A granulator's cabinet is bolted to the base under its chamber through a joining piece on each side, and this is the one on the side where a 14 mm cable conduit passes. Distances run from the cabinet's front wall and heights from the floor: the 5 mm base side has 9 mm holes at 29 and 105 mm, at heights 116 and 238, and the conduit's grommet at 61 mm, height 197; its inside bend ends at height 106, a bin rail starts at 279, and a moving bin passes 21.5 mm inside the base side. Rolling over a sill puts an estimated 250 N m on the joint in the upright plane, and 300 are needed a year.

With a bin running close behind, nobody can hold nuts there, so the bolts must screw into the lug itself. I cut it from S235 plate 8 mm thick. That gives M8 one diameter of thread, and leaves 13.5 mm to the bin.

The plate is 122 mm long and 148 mm high, and its straight end is welded to the front wall. It starts at height 107, just above the base side's inner bend, so that it lies flat against the sheet. Its top at 255 stays under the rail.

The four threads stand 76 × 122 mm apart, 72 mm from their centre. A moment of 250 N m therefore loads each bolt with 250 / (4 × 0.072) = 870 N, which is light for M8. A 40 mm hole clears the conduit and the grommet's rim. The two free corners are rounded to 5 mm.

CAD program (OpenSCAD, mm):

```openscad
// Near lug. The cabinet's front wall is at x = 177, and the plate runs from it toward smaller x,
// so a hole 29 mm from the wall lies at x = 148. z is the height above the floor.

$fn = 96;

LUG_BOLTS = [for (x = [72, 148], z = [116, 238]) [x, z]];
LUG = [55, 107, 255];  // left, bottom, top
LUG_T = 8;
LUG_R = 5;
LUG_BOLT_D = 8;
CONDUIT_ENTRY = [116, 197];
CONDUIT_D = 40;
CAB_LEFT = 177;

// The plate's outline in x and z, rounded at its two left corners.
module lug_outline() {
    left = LUG[0];
    low = LUG[1];
    high = LUG[2];
    hull() {
        for (z = [low + LUG_R, high - LUG_R])
            translate([left + LUG_R, z]) circle(r = LUG_R);
        translate([left + LUG_R, low])
            square([CAB_LEFT - left - LUG_R, high - low]);
    }
}

module drill(places, d) {
    for (p = places)
        translate(p) circle(d = d);
}

rotate([90, 0, 0])
    linear_extrude(height = LUG_T, center = true)
        difference() {
            lug_outline();
            drill(LUG_BOLTS, LUG_BOLT_D);
            drill([CONDUIT_ENTRY], CONDUIT_D);
        }
```
